A battery cart charges through a panel on its sloping nose. The charger hangs behind the nose's 3.4 mm ABS skin, and your part goes on the outside, to finish the opening and spread the screws' load on the skin.

Measure from the middle of a sunk field in the nose, 10 mm deep, whose flat floor is 257 mm wide and 281 mm up the slope. The charger has M5 threads at 108 mm to each side and 120 mm up and down. Its front, with mains socket, is 188 x 120 mm and shows through a 192 x 124 mm opening in the skin, centred 42 mm up the slope. It must stay reachable.

The charger weighs 3.2 kg, and users pull at the plug. Nothing may stand out of the nose. Black, to match the skin; 1,000 a year.

Left to themselves, four screw heads would hold the charger on thin formed plastic and could pull through it. A flat frame under the heads clamps the skin between itself and the charger instead.

I cut it from 5 mm black ABS sheet, the same plastic as the skin, so it matches without paint. It is 248 x 272 mm with 6 mm corners, which leaves about 4.5 mm to the edge of the flat floor on every side; it cannot ride up on the field's rounded border. At 5 mm thick it ends 5 mm below the nose's surface, and low screw heads stay sunk as well.

A window of 192 x 124 mm, 42 mm up the slope, repeats the skin's opening, so the charger's front and socket stay free. Four 5.5 mm holes, 216 x 240 mm apart, match the charger's threads. All of it lies in one plane, so a CNC router makes the part in one clamping with no mould to pay for; a 5 mm cutter also gets into the screw holes. It must not go on a laser: ABS melts and chars there, can catch fire, and gives off hydrogen cyanide.

The model, in build123d:

```python
"""Hatch."""

from build123d import *

SIDES = (1, -1)
CLEAR = {3: 3.4, 4: 4.5, 5: 5.5, 6: 6.6, 8: 9, 10: 11, 12: 13.5}  # clearance holes, ISO 273
HATCH = (248, 272)
HATCH_T = 5
HATCH_SCREWS = (216, 240)
WINDOW = (192, 124)
WINDOW_S = 42


def corners(w, h):
    return [(a * w / 2, b * h / 2) for a in SIDES for b in SIDES]


def circles(points, d):
    """Holes in a sketch."""
    with Locations(*points):
        Circle(d / 2, mode=Mode.SUBTRACT)


CUTTER_R = 5  # inside corners of the trimmed openings

with BuildPart() as hatch:
    with BuildSketch():
        RectangleRounded(*HATCH, 6)
        with Locations((0, WINDOW_S)):
            RectangleRounded(*WINDOW, CUTTER_R, mode=Mode.SUBTRACT)
        circles(corners(*HATCH_SCREWS), CLEAR[5])
    extrude(amount=HATCH_T)

result = hatch.part
```
